- Front half of a turning litter drum, with the cat's entrance; 40,000 a year.
- Datum: drum axis x from its middle; z along the entrance's axis, y across it, sill at −y.
- Base cradle: radius 240 mm at the middle, ends near x = ±228; the drum turns inside.
- Entrance: at least 350 x 200 mm.
- Litter pan and hood, 2.5 mm thick, end at y = −128 and +129; their tips reach z = 186.1. Spills must stay inside.
- Rear shell meets at z = 0; the two mouldings may differ by 0.9 mm a side. It brings four 3.5 mm screws at x = ±50 and ±150, 6.5 mm under the skin, on the sill side.
- End walls: 18 mm hub spigots on the axis; 3.5 mm screws for hubs and end panels on radii 58 (±45° from z) and 113 (0, ±60°).
- Bin-lid latches, 12 mm wide, hook under the +y edge at x = ±150.
- Load: 80 N on the sill at y = −130, z = 190.
- Urine, hosing.

The shell ends at the plane through the drum's axis, so it draws off the core straight along the entrance's axis; only the two end walls, with their holes and vents, need slides. ABS suits a large visible skin that must meet another moulding, since it shrinks little. The skin is 3 mm thick.

The mouth is 410 x 248 mm. A flat rim surrounds it, 3.6 mm thick, 16 mm wide along the sill and 12 mm at the ends, so the cat steps on a face and not on an edge. The rim's underside lies 0.3 mm above the tips of pan and hood. A lip 2 mm thick reaches 7 mm below the rim's face, in front of those tips, and turns spilled litter back inside.

At the seam a tongue 3 mm long and about 1 mm thick leaves 0.9 mm of play for the rear shell, along the curved skin and the end walls alike. The end walls are only 2.6 mm thick; a tongue thinned merely in proportion would have its outer face at x = ±223.31 and leave 0.78 mm there, 0.12 mm less than the two mouldings may differ. So that face lies at x = ±223.19, where the tongue is 0.8 mm thick. The tongue stops short of the bin lid, where the latches need a plain edge. Four bosses take the seam screws.

CAD program (FreeCAD, mm):

```python
"""Front shell."""

import math
import FreeCAD as App
import Part
from FreeCAD import Vector

WALL = 3
DRUM_R, DRUM_END = 237, 225
CROWN_R, CORNER_R, CORNER_X, SHOULDER = 3600, 58, 162, 64
MOUTH_UP = 32  # the mouth's axis above the horizontal, at rest
MOUTH_PLANE, MOUTH_X, MOUTH_Y, MOUTH_BOWS, MOUTH_CORNER = 190, 205, 124, (1300, 450), 54
DRAFT = 0.7
LAP = 3
SEAM_PLAY = 0.9  # a side, in the shells' lap, whose two mouldings scatter by 1.7 from shoulder to shoulder
PILOT = 2.8
CLEAR = 4
BOSS = 7.4
MOUTH_AT = 270 - MOUTH_UP
END_WALL, END_DRAFT = 2.6, 0.6
RIM_X, RIM_Y, RIM_WALL, RIM_BEVEL = 12, 16, 3.6, 30  # the flat round the mouth, and the slope outside it
LIP, LIP_DEEP = 2.2, 7
RIM_FLUTES = (3, 6.2, 9.4)  # from the mouth's edge
FLUTE, FLUTE_DEEP, FLUTE_SLOPE = 2.8, 0.32, 15
VENT_R, VENT_PITCH, VENT = 176, 7, (11, 5)
END_SCREW_R, HUB_SCREW_R = 113, 58
SEAM_SCREWS, SEAM_IN = (-150, -50, 50, 150), 6.5  # along x, and under the skin
LID_X = 174.5
LID_GAP = 0.5
SPIGOT = 18
SLOPE = math.tan(math.radians(DRAFT))
ORIGIN, X_AXIS, Z_AXIS = Vector(0, 0, 0), Vector(1, 0, 0), Vector(0, 0, 1)


def polar(radius, degrees, about=(0, 0)):
    return about[0] + radius * math.cos(math.radians(degrees)), about[1] + radius * math.sin(math.radians(degrees))


def arc(*points):
    return Part.Arc(*[Vector(x, y, 0) for x, y in points]).toShape()


def drum_profile(inset, end):
    """Half the drum's outline, x along the axis and y the radius, set in from the skin."""
    hub = (0, DRUM_R - CROWN_R)
    swing = math.degrees(math.asin(CORNER_X / (CROWN_R - CORNER_R)))
    centre, corner = polar(CROWN_R - CORNER_R, 90 - swing, hub), CORNER_R - inset
    a, m, b = (polar(corner, 90 - t, centre) for t in (swing, SHOULDER / 2, SHOULDER))
    c = (end, b[1] - (end - b[0]) * math.tan(math.radians(SHOULDER)))
    left = lambda p: (-p[0], p[1])
    sides = Part.makePolygon([Vector(x, y, 0) for x, y in (b, c, (end, 0), (-end, 0), left(c), left(b))])
    return Part.Face(Part.Wire([
        arc(left(a), (0, DRUM_R - inset), a),
        arc(a, m, b),
        *sides.Edges,
        arc(left(b), left(m), left(a)),
    ]))


def barrel(inset=0):
    """The drum's skin about X, from +Y through +Z."""
    return drum_profile(inset, DRUM_END).revolve(ORIGIN, X_AXIS, 180)


def boss(d, root, tip):
    """A drafted post along z, d across at its tip."""
    high = abs(tip - root)
    return Part.makeCone(d / 2 + high * SLOPE, d / 2, high, Vector(0, 0, root), Vector(0, 0, tip - root))


def pin(d, start, end):
    return Part.makeCylinder(d / 2, abs(end - start), Vector(0, 0, start), Vector(0, 0, end - start))


def spot(radius, angle):
    """(y, z) from the drum's axis with the drum at rest, y to the rear and z up; drum angles run from the bottom toward the rear."""
    return polar(radius, angle - 90)


def across(faces):
    """The drum's cross-section, for a piece whose z points to that drum angle."""
    return App.Placement(ORIGIN, App.Rotation(X_AXIS, 180 - faces) * App.Rotation(Vector(1, 1, 1), 120))


END_SCREWS = [spot(END_SCREW_R, MOUTH_AT + 60 * k) for k in range(6)]
HUB_SCREWS = [spot(HUB_SCREW_R, MOUTH_AT + 45 + 90 * k) for k in range(4)]
SEAM_BOSSES = [(x, SEAM_IN - DRUM_R + x ** 2 / (2 * CROWN_R)) for x in SEAM_SCREWS]


def mouth_outline(z, grow, wide=0):
    """The mouth: four bowed sides and round corners."""
    long, short = MOUTH_BOWS
    cx, cy = short - MOUTH_X, long - MOUTH_Y - wide
    # each corner's centre lies a corner radius inside both of its sides
    r_long, r_short, apart = long - MOUTH_CORNER, short - MOUTH_CORNER, math.hypot(cx, cy)
    turn = math.acos((r_short ** 2 + apart ** 2 - r_long ** 2) / (2 * r_short * apart))
    low = math.degrees(math.atan2(-cy, cx) + turn)
    px, py = polar(r_short, low, (-cx, 0))
    high = math.degrees(math.atan2(py + cy, px))
    arcs = [
        (short, (-cx, 0), -low, low),
        (MOUTH_CORNER, (px, py), low, high),
        (long, (0, -cy), high, 180 - high),
        (MOUTH_CORNER, (-px, py), 180 - high, 180 - low),
        (short, (cx, 0), 180 - low, 180 + low),
        (MOUTH_CORNER, (-px, -py), 180 + low, 180 + high),
        (long, (0, cy), 180 + high, 360 - high),
        (MOUTH_CORNER, (px, -py), 360 - high, 360 - low),
    ]
    return Part.Wire([Part.makeCircle(r + grow, Vector(x, y, z), Z_AXIS, start, end) for r, (x, y), start, end in arcs])


def rim_bevel(lower=0):
    """All that lies under the mouth's flat rim and the bevel round it."""
    top, deep = MOUTH_PLANE - lower, MOUTH_PLANE + 10
    spread = deep * math.tan(math.radians(90 - RIM_BEVEL))
    wide = RIM_Y - RIM_X
    return Part.makeLoft([mouth_outline(top, RIM_X, wide), mouth_outline(top - deep, RIM_X + spread, wide)], True, True)


def mouth_taper(grow, wide_at, narrow_at, taper):
    """The mouth's outline, drawn in by that angle between two heights."""
    drawn = abs(narrow_at - wide_at) * math.tan(math.radians(taper))
    return Part.makeLoft([mouth_outline(wide_at, grow), mouth_outline(narrow_at, grow - drawn)], True, True)


def rim_flute(middle):
    floor, taper = MOUTH_PLANE - FLUTE_DEEP, 90 - FLUTE_SLOPE
    outside = mouth_taper(middle + FLUTE / 2, MOUTH_PLANE, floor, taper)
    inside = mouth_taper(middle - FLUTE / 2 + FLUTE_DEEP * math.tan(math.radians(taper)), floor, MOUTH_PLANE, taper)
    return outside.cut(inside)


def between_ends():
    """The drafted room between the end walls."""
    x, high = DRUM_END - END_WALL, DRUM_R + 10
    lean = high * math.tan(math.radians(END_DRAFT))
    corners = [Vector(-x, -high, 0), Vector(x, -high, 0), Vector(x - lean, -high, high), Vector(lean - x, -high, high)]
    return Part.Face(Part.makePolygon(corners + corners[:1])).extrude(Vector(0, 2 * high, 0))


def seam_slab(inset, end):
    """The drum's whole outline at the seam, as deep as the lap."""
    half = drum_profile(inset, end).extrude(Vector(0, 0, -LAP))
    return half.fuse(half.rotated(ORIGIN, Z_AXIS, 180)).removeSplitter()


def seam_ring(outer, inner):
    """A strip along the shells' seam, between two depths under the skin; it stops short of the lid."""
    extra = SEAM_PLAY * (1 - END_WALL / WALL)  # the tongue keeps its full play along the thinner end walls
    ring = seam_slab(outer, DRUM_END - outer * END_WALL / WALL - extra)
    ring = ring.cut(seam_slab(inner, DRUM_END - inner * END_WALL / WALL))
    lid = LID_X + LID_GAP + SEAM_PLAY
    return ring.cut(Part.makeBox(2 * lid, 40, LAP + 2, Vector(-lid, DRUM_R - 20, -LAP - 1)))


def end_holes():
    """Holes for the hubs' spigots and the screws, through both end walls."""
    holes = [(SPIGOT + 0.4, (0, 0))] + [(CLEAR, p) for p in END_SCREWS + HUB_SCREWS]
    place = across(MOUTH_AT).toMatrix()
    return [
        pin(d, side * (DRUM_END - 8), side * (DRUM_END + 1)).translated(Vector(p[0], p[1], 0)).transformed(place)
        for d, p in holes for side in (-1, 1)
    ]


def vent(x, angle):
    """A slot through an end wall, lying along the circle of the vents."""
    half, r = (VENT[0] - VENT[1]) / 2, VENT[1] / 2
    low, high = VENT_R - r, VENT_R + r
    outline = Part.Wire([
        Part.LineSegment(Vector(x, -half, low), Vector(x, half, low)).toShape(),
        Part.Arc(Vector(x, half, low), Vector(x, half + r, VENT_R), Vector(x, half, high)).toShape(),
        Part.LineSegment(Vector(x, half, high), Vector(x, -half, high)).toShape(),
        Part.Arc(Vector(x, -half, high), Vector(x, -half - r, VENT_R), Vector(x, -half, low)).toShape(),
    ])
    return Part.Face(outline).extrude(Vector(8, 0, 0)).rotated(ORIGIN, X_AXIS, angle)


room = barrel(WALL).common(between_ends()).common(rim_bevel(RIM_WALL))
room = room.cut([Part.makeCone(BOSS / 2, BOSS / 2 + 70 * SLOPE, 70, Vector(x, y, 0)) for x, y in SEAM_BOSSES])

shell = barrel().common(rim_bevel()).cut(room)
# the mouth, with its lip and the fine ribs of its rim
shell = shell.fuse(mouth_taper(LIP, MOUTH_PLANE - 2, MOUTH_PLANE - LIP_DEEP, 1.5)).removeSplitter()
shell = shell.cut(mouth_taper(0.2, MOUTH_PLANE - LIP_DEEP - 1, MOUTH_PLANE, 1.5))
shell = shell.cut([rim_flute(k) for k in RIM_FLUTES])
# tongue of the lap joint
shell = shell.fuse(seam_ring((WALL + SEAM_PLAY) / 2, WALL)).removeSplitter()
for x, y in SEAM_BOSSES:
    shell = shell.cut(boss(PILOT - 0.5, -1, 28).translated(Vector(x, y, 0)))
    shell = shell.cut(pin(BOSS + 1, -LAP - 1, 0).translated(Vector(x, y, 0)))
shell = shell.cut(end_holes())
# three vents in each end wall, beside the mouth
shell = shell.cut([vent(side * (DRUM_END - 2) - 4, k * VENT_PITCH) for side in (-1, 1) for k in (-1, 0, 1)])

result = shell.removeSplitter()
Part.show(result)
```
